Design the lower right shell of a drone's nose. Sizes run aft from the tip and up from the flat belly. It meets its left twin on the centre plane. A canopy meets it along a line 192 mm up at the tip, rising 5° aft. The body meets it on a plane through 959 mm aft and 149 mm up, whose top leans 30° aft. A satellite dish inside sweeps a ball of 192 mm radius about a point 425 mm aft and 227 mm up, and must see out at 14 GHz. A camera's neck, 60 mm thick, passes the belly at 240 mm. A leg bolts through into inner beams with four M6, at 750 and 794 mm aft, 20 and 52 mm out. Two M3 hold a canopy latch at 825 mm. The electronics need cooling air. Wind pressure is 1 kPa; 60 are needed a year.

The wall has to pass radio, so carbon and metal are out. Clear polycarbonate does it, and it forms quickly from 2 mm sheet into a shell of 1.45 mm. Splitting the nose on the centre plane lets each half leave its mould sideways.

The dish sets the width. At its axis the shell is 206 mm wide from the centre plane, so its inside clears the 192 mm sweep by about 10 mm. From there it tapers to a blunt tip. The flanks meet in a soft crease, which stiffens the thin wall.

The two halves together leave a 90 mm hole for the camera's neck, 15 mm clear all round for its movement on rubber. Three 24 mm air inlets lie in the belly at 350, 385 and 420 mm aft. The leg's holes are 6.6 mm, so its screws load the beams inside and only clamp the shell. The edges are routed after forming.

The model, in FreeCAD:

```python
"""Nose half right. X runs aft from the tip, Y to the right from the centre plane, and Z up, with the flat belly at Z = 343."""

import math
import FreeCAD as App
import Part
from FreeCAD import Vector

SHELL = 1.45
GLUE = 0.15
NOSE_ROWS = [(0, 523, 9, 6, 532, 11, 8, 6, 546, 7), (6, 503, 22, 16, 527, 28, 25, 6, 559, 19), (20, 478, 38, 28, 523, 49, 45, 6, 574, 35), (60, 434, 66, 48, 519, 88, 80, 6, 605, 62),
             (130, 386, 100, 64, 519, 132, 120, 5, 652, 98), (220, 355, 134, 68, 522, 173, 150, 4, 711, 140), (320, 344, 156, 62, 524, 199, 170, 3, 759, 173), (425, 343, 166, 52, 524, 206, 170, 3, 786, 182),
             (540, 343, 171, 42, 518, 207, 150, 4, 796, 170), (700, 343, 173, 32, 503, 204, 100, 8, 778, 130), (860, 343, 173, 26, 492, 200, 40, 13, 740, 84), (1040, 343, 166, 26, 492, 198, 30, 14, 703, 52),
             (1150, 343, 157, 26, 492, 193, 30, 14, 701, 46)]
BELLY_Z = 343
CROWN = 2
SEAM_Z, SEAM_SLOPE, CUT_AT, CUT_LEAN = 535, 5, (959, 492), 30  # the canopy's seam at the nose; the slanted joint of nose and body
CANOPY_LATCH_X = 825
LEG_PITCH = 44  # each leg is bolted to two beams, so that it bears a push along the aircraft
LEG_XS = (772, 1470)
LEG_SCREW_YS = (20, 52)
AIR_HOLE_D = 24
NOSE_INLETS = [(x, 100) for x in (350, 385, 420)]
PAN_X = 240
CAMERA_HOLE = 45
UP = Vector(0, 0, 1)
RIGHT = Vector(0, 1, 0)


def sin(a):
    return math.sin(math.radians(a))


def cos(a):
    return math.cos(math.radians(a))


def tan(a):
    return math.tan(math.radians(a))


def beyond(at, way):
    """All that lies past the plane through at, on the side that way points to."""
    block = Part.makeBox(4000, 4000, 4000, Vector(-2000, -2000, 0))
    block.Placement = App.Placement(at, App.Rotation(UP, way))
    return block


SEAM = (Vector(0, 0, SEAM_Z), Vector(-sin(SEAM_SLOPE), 0, cos(SEAM_SLOPE)))
SLANT_WAY = Vector(cos(CUT_LEAN), 0, -sin(CUT_LEAN))  # looks aft
SLANT = (Vector(CUT_AT[0], 0, CUT_AT[1]) - SLANT_WAY * GLUE, SLANT_WAY)
KEEL_SEAM = (Vector(0, GLUE / 2, 0), -RIGHT)


def blend(rows, x):
    """The row at x, on curves that pass through the given rows and never overshoot them."""
    rates = [[(v - u) / (b[0] - a[0]) for u, v in zip(a, b)] for a, b in zip(rows, rows[1:])]
    slopes = [rates[0], *([2 * p * q / (p + q) if p * q > 0 else 0 for p, q in zip(a, b)] for a, b in zip(rates, rates[1:])), rates[-1]]
    k = min(max(sum(r[0] <= x for r in rows) - 1, 0), len(rows) - 2)
    h = rows[k + 1][0] - rows[k][0]
    t = (x - rows[k][0]) / h
    return [(1 + 2 * t) * (1 - t) ** 2 * a + t * (1 - t) ** 2 * h * p + t * t * (3 - 2 * t) * b + t * t * (t - 1) * h * q for a, b, p, q in zip(rows[k], rows[k + 1], slopes[k], slopes[k + 1])]


def pod_corners(rows, x, inset=0):
    """The right half of the section at x as (y, z, corner radius), from the keel to the top; it reaches past the middle by inset."""
    def lines(x):
        _, belly, belly_w, _, crease, w, _, lean, top, _ = blend(rows, x)
        lower = math.degrees(math.atan2(w - belly_w, crease - belly - belly_w * tan(CROWN)))
        normals = [(sin(CROWN), -cos(CROWN)), (cos(lower), -sin(lower)), (cos(lean), sin(lean)), (sin(CROWN), cos(CROWN))]
        return list(zip(normals, [(0, belly), (w, crease), (w, crease), (0, top)]))

    sides, grown = [], []
    for ((a, b), (y, z)), (_, (y1, z1)) in zip(lines(x), lines(x + 0.01)):
        grown.append(inset * math.hypot(1, (a * (y1 - y) + b * (z1 - z)) / 0.01))
        sides.append((a, b, a * y + b * z - grown[-1]))
    row = blend(rows, x)
    meet = [((c * e - b * f) / (a * e - b * d), (a * f - c * d) / (a * e - b * d), max(row[k] - g, 1)) for (a, b, c), (d, e, f), k, g in zip(sides, sides[1:], (3, 6, 9), map(min, grown, grown[1:]))]
    keel, top = ((-inset, (c + a * inset) / b) for a, b, c in (sides[0], sides[3]))
    return [keel, *meet, top]


def pod_section(rows, x, inset=0):
    points = pod_corners(rows, x, inset)
    spots = [Vector(x, p[0], p[1]) for p in points]
    edges, here = [], spots[0]
    for before, corner, after, (_, _, radius) in zip(spots, spots[1:], spots[2:], points[1:]):
        u, v = (before - corner).normalize(), (after - corner).normalize()
        half = u.getAngle(v) / 2
        start, end = corner + u * (radius / math.tan(half)), corner + v * (radius / math.tan(half))
        middle = corner + (u + v).normalize() * (radius * (1 / math.sin(half) - 1))
        edges += [Part.makeLine(here, start), Part.Arc(start, middle, end).toShape()]
        here = end
    return Part.Wire(edges + [Part.makeLine(here, spots[-1]), Part.makeLine(spots[-1], spots[0])])


def flat_face(face):
    """The same outline, filled with a true plane."""
    return Part.Face(Part.Wire([e.Curve.toShape(e.FirstParameter, e.LastParameter) for e in face.OuterWire.OrderedEdges]))


def pod_loft(rows, start, inset):
    """One smooth loft from each row to the next, sewn together."""
    xs = [start, *(row[0] for row in rows[1:-1]), rows[-1][0] + inset]
    walls = []
    for a, b in zip(xs, xs[1:]):
        sections = [pod_section(rows, a + (b - a) * k / 3, inset) for k in range(4)]
        for face in Part.makeLoft(sections, False, False, False, 8).Faces:
            box = face.BoundBox
            # the belly is one plane from x = 425 aft
            walls.append(flat_face(face) if box.XMin > 424 and box.ZMax < BELLY_Z + 10 else face)
    ends = [Part.Face(pod_section(rows, x, inset)) for x in (xs[0], xs[-1])]
    skin = Part.makeCompound(walls + ends)
    skin.sewShape()
    return Part.makeSolid(skin.Shells[0]).removeSplitter()


def nose_loft(inset=0):
    return pod_loft(NOSE_ROWS, inset, inset)


def on_flank(rows, x, z):
    """A place on the right upper flank; its z points out of the wall."""
    def spot(x):
        row = blend(rows, x)
        return Vector(x, row[5] - (z - row[4]) * tan(row[7]), z)

    lean, along = blend(rows, x)[7], (spot(x + 1) - spot(x - 1)).normalize()
    out = Vector(0, -sin(lean), cos(lean)).cross(along).normalize()
    return App.Placement(spot(x), App.Rotation(along, out.cross(along), out, "ZXY"))


def through(place, x, y, d):
    """A hole through the wall at x, y of a place whose z points out of it."""
    return Part.makeCylinder(d / 2, 8, place.multVec(Vector(x, y, 3)), place.Rotation.multVec(-UP))


BELLY = App.Placement(Vector(0, 0, BELLY_Z), App.Rotation(Vector(1, 0, 0), CROWN))  # the right half of the belly's outside
LEG_HOLES = [(s * LEG_PITCH / 2, y) for s in (-1, 1) for y in LEG_SCREW_YS]
CANOPY_LATCH = on_flank(NOSE_ROWS, CANOPY_LATCH_X, SEAM_Z + CANOPY_LATCH_X * tan(SEAM_SLOPE))
LATCH_STUDS = ((-7, 22), (7, 22), (0, -9))  # two below the seam, one in the canopy


def leg_bores(x):
    down = App.Rotation(Vector(1, 0, 0), 180)
    return [through(BELLY * App.Placement(Vector(x + u, y, 0), down), 0, 0, 6.6) for u, y in LEG_HOLES]


NOSE_BORES = leg_bores(LEG_XS[0]) + [through(CANOPY_LATCH, x, y, 3.4) for x, y in LATCH_STUDS[:2]] + [Part.makeCylinder(AIR_HOLE_D / 2, 12, Vector(x, y, BELLY_Z - 1), UP) for x, y in NOSE_INLETS]


def make_nose_half():
    half = nose_loft()
    half = half.cut(beyond(*SLANT))
    half = half.cut(beyond(*SEAM))
    half = half.cut(nose_loft(SHELL))
    half = half.cut(beyond(*KEEL_SEAM))
    half = half.cut(Part.makeCylinder(CAMERA_HOLE, 45, Vector(PAN_X, 0, BELLY_Z - 5), UP))
    for bore in NOSE_BORES:
        half = half.cut(bore)
    return half


result = make_nose_half()
Part.show(result)
```
